Background: in a two-stage slide, the lower slide's top rail and the upper slide's bottom rail move as one. This part ties their rear ends together and ends the lower slide's travel.

Datums: the rails' common rear end (distances run forward), the centre line, the lower rail's back.
- Rails 20 mm wide, back to back, 7 mm apart. M3 × 8 screws: upper at 15 mm, lower at 25 mm.
- Idler: M4 × 30 screw and lock nut, crosswise at 6 mm, midway between the rails; its 11 mm pack starts 12 mm to the belt side. Pull: 310 N forward, 17.5 mm from the centre line.
- Stop: contact at 17 mm with a fixed 7 mm screw head, 14.5 mm to the far side and 8 to 12 mm below the datum back; 95 N.
- A fixed rail, 20 mm wide, runs past below, its top edge 8.5 mm below the datum back. A member 12 mm wide passes out rearward, 3 mm below the datum back.
- 200 a year, indoors.

Three jobs meet on one 7 mm plate: rails, idler and stop. The idler's twist, 310 N × 17.5 mm = 5.4 N m, goes into the two rail screws and a far wall, 4.9 mm thick, beside both rails.

From that wall a lug reaches down to 11 mm below the lower rail's back, so it overlaps the stop's head by 3 mm. It is 4.4 mm wide and runs 0.6 mm clear of the fixed rail. A ramp behind it makes its root 13 mm long. The load acts about 6 mm below the root: 95 × 6 = 570 N mm on a modulus of 4.4 × 13² / 6 = 124 mm³, or 4.6 MPa. A 3 mm radius eases the corner at the striking face.

I print it in PETG on its nose, so that the wall bends along the layers and the ramps need no support. The end rim is cut down over 16 mm to let the member out. A spare 4.3 mm hole goes through the nose.

The part in build123d (millimetres):

```python
"""Rear middle insert, drawn upside down: z = 0 is the upper rail's back and +z points down, so the lower rail's back is z = 7.
The rails' rear end is x = 0, +x runs forward, and the belt's side is -y."""

import math
from build123d import *

GRID = 8
BASE_L = 360
M3 = 3
M4 = 4
M4_CLEAR = 4.3
M4_NUT_AF = 7.1  # an ISO 10511 nut is pushed home in it
BUSH_HOLE = {M3: 4, M4: 5}  # for heat-set brass bushes, whose knurls melt into it
LEAD_IN = 0.4  # chamfer on spigots, bores and pockets
RAIL_L = 300
RAIL_W = 20
RAIL_WEB = 2
RAIL_HOLE_END = 15
RAIL_HOLE_INNER = 25  # lets the screws of two stacked rails miss each other
INSERT_T = 7
LIP_H = 4
LIP_T = 2
INSERT_W = RAIL_W + 2 * LIP_T
INSERT_GRIP = 30  # length along the rail
REAR_NOSE = 8
INSERT_R = 1
LIP_PLAY = 0.25  # on the belt's side
WALL_PLAY = 0.1  # on the far side, where the rail is located and the belt's twist is taken
WALL_T = 5  # far wall of the rear middle insert, beside both rails
LUG_H = 11  # stop lugs on the far side; each meets the head of a stop screw at the other end of its slide
LUG_L = 6
LUG_GAP = 0.6  # to the rail that runs past
LOWER_LUG = 17  # its face from the rail's end
LOWER_LUG_R = 3  # at the root of that face
SEAT_W = 9  # of the wall that a stop screw stands on
STOP_Y = (RAIL_W + SEAT_W) / 2  # stop screw from the rails' centre line
POCKET_END = 0.4  # play at the rail's end
RELIEF_W = 16  # lets the intermediate member through an end rim
AXLE_IN = 6  # idler screw from the rail's end
AXLE_L = 30
AXLE_TIP = 5.7  # of it lies in the lock nut and beyond
NUT_WINDOW = 5.3
TIP_ROOM = 1.5  # beyond the window
BEARING_W = 4
SHIM_T = 0.5
GUARD_T = 1
IDLER_STACK = 2 * (GUARD_T + SHIM_T + BEARING_W)
IDLER_NUT = AXLE_L - AXLE_TIP - IDLER_STACK  # lock nuts from the insert's belt side
SLIDE_Y = -13
FIXED_X = RAIL_L - BASE_L  # rear end of the fixed rail, in the base's own coordinates; here it only helps to place the spare hole
END_BOLT = (-7 * GRID, -2 * GRID)
UP = (Align.CENTER, Align.CENTER, Align.MIN)


def insert_blank(nose, side, relieved, length=None, width=INSERT_W, corner=INSERT_R):
    with BuildPart() as blank:
        with BuildSketch():
            with Locations((-nose, side * (INSERT_W - width) / 2)):
                RectangleRounded(length or nose + INSERT_GRIP, width, corner, align=(Align.MIN, Align.CENTER))
        extrude(amount=INSERT_T + LIP_H)
        with Locations((-POCKET_END, side * (LIP_PLAY - WALL_PLAY) / 2, INSERT_T)):  # pocket for the rail
            Box(2 * INSERT_GRIP, RAIL_W + LIP_PLAY + WALL_PLAY, LIP_H, align=(Align.MIN, Align.CENTER, Align.MIN), mode=Mode.SUBTRACT)
        chamfer([edge for edge in blank.edges().group_by(Axis.Z)[-1] if edge.center().X > -1 and abs(edge.center().Y) < RAIL_W / 2 + 0.5], LEAD_IN)
        if relieved:
            with Locations((0, 0, INSERT_T + RAIL_WEB)):
                Box(4 * nose, RELIEF_W, LIP_H, align=UP, mode=Mode.SUBTRACT)
    return blank.part


def far_wall(side, thickness):
    """It stands beside the rails on both faces of a middle insert, and grows out of the nose at 45 degrees, to print without support."""
    inner, outer = -side * (RAIL_W / 2 + WALL_PLAY), -side * (RAIL_W / 2 + thickness)
    with BuildPart() as wall:
        with BuildSketch(Plane.XY.offset(-LIP_H)):
            Polygon(*[(-WALL_T, inner), (thickness - WALL_T, outer), (INSERT_GRIP, outer), (INSERT_GRIP, inner)][::-side], align=None)
        extrude(amount=INSERT_T + 2 * LIP_H, dir=(0, 0, 1))
        chamfer([edge for edge in wall.edges().filter_by(Axis.X) if abs(edge.center().Y - inner) < 0.01], LEAD_IN)
        with BuildSketch(Plane.XZ):
            Polygon((-WALL_T, 0), (-WALL_T, -LIP_H), (0, -LIP_H), (-LIP_H, 0), align=None)
        extrude(amount=INSERT_W, both=True, mode=Mode.SUBTRACT)
    return wall.part


def stop_lug(face, length=LUG_L, wall=WALL_T, corner=0):
    """It ends its slide's stroke before the idlers meet. A ramp backs it."""
    with BuildPart() as lug:
        with BuildSketch(Plane.XZ.offset(-RAIL_W / 2 - LUG_GAP)):
            Polygon((face, INSERT_T), (face, INSERT_T + LUG_H), (face - length, INSERT_T + LUG_H), (face - length - LUG_H, INSERT_T), align=None)
        extrude(amount=wall - LUG_GAP, dir=(0, 1, 0))
        if corner:
            fillet(lug.edges().filter_by(Axis.Z).sort_by(Axis.Y)[-1], corner)
    return lug.part


def axle_room(x, side, nut=IDLER_NUT):
    """Hole for an M4 screw across an insert, and the window for its lock nut, whose two slanted walls keep the nut from turning."""
    corner = M4_NUT_AF / math.sqrt(3)
    seat = Plane((x, side * (INSERT_W / 2 - nut), 0), (-side, 0, 0), (0, side, 0))
    with BuildPart() as room:
        with BuildSketch(seat.offset(nut)):
            with Locations((0, INSERT_T / 2)):
                Circle(M4_CLEAR / 2)
        extrude(amount=-nut - NUT_WINDOW - TIP_ROOM)
        with BuildSketch(seat):
            Polygon((corner + LEAD_IN, 0), (corner, LEAD_IN), (corner, INSERT_T / 2), (corner / 2, INSERT_T),
                    (-corner / 2, INSERT_T), (-corner, INSERT_T / 2), (-corner, LEAD_IN), (-corner - LEAD_IN, 0), align=None)
        extrude(amount=-NUT_WINDOW)
    return room.part


def bush_room(x, y, thread, from_pocket, wall=0):
    """Hole through the plate, and any wall on it, for a heat-set bush, with a lead-in on the face that it goes in by."""
    r = BUSH_HOLE[thread] / 2
    with BuildPart() as room:
        with Locations(Location((x, y, INSERT_T + wall), (180, 0, 0)) if from_pocket else Location((x, y, -wall))):
            Cylinder(r, INSERT_T + 2 * wall, align=UP)
            Cone(r + LEAD_IN, r, LEAD_IN, align=UP)
    return room.part


blank, wall, lug = insert_blank(REAR_NOSE, -1, True), far_wall(-1, WALL_T), stop_lug(LOWER_LUG)
rooms = [axle_room(AXLE_IN, -1), bush_room(RAIL_HOLE_END, 0, M3, False), bush_room(RAIL_HOLE_INNER, 0, M3, True)]
with BuildPart() as insert:
    add([blank, wall, lug])
    fillet(insert.edges().filter_by(Axis.Y).sort_by_distance((LOWER_LUG, STOP_Y, INSERT_T + LIP_H))[0], LOWER_LUG_R)
    add(rooms, mode=Mode.SUBTRACT)
    with Locations((FIXED_X - END_BOLT[0], END_BOLT[1] - SLIDE_Y)):  # spare hole through the nose
        Hole(M4_CLEAR / 2, 2 * INSERT_T)

result = insert.part
```
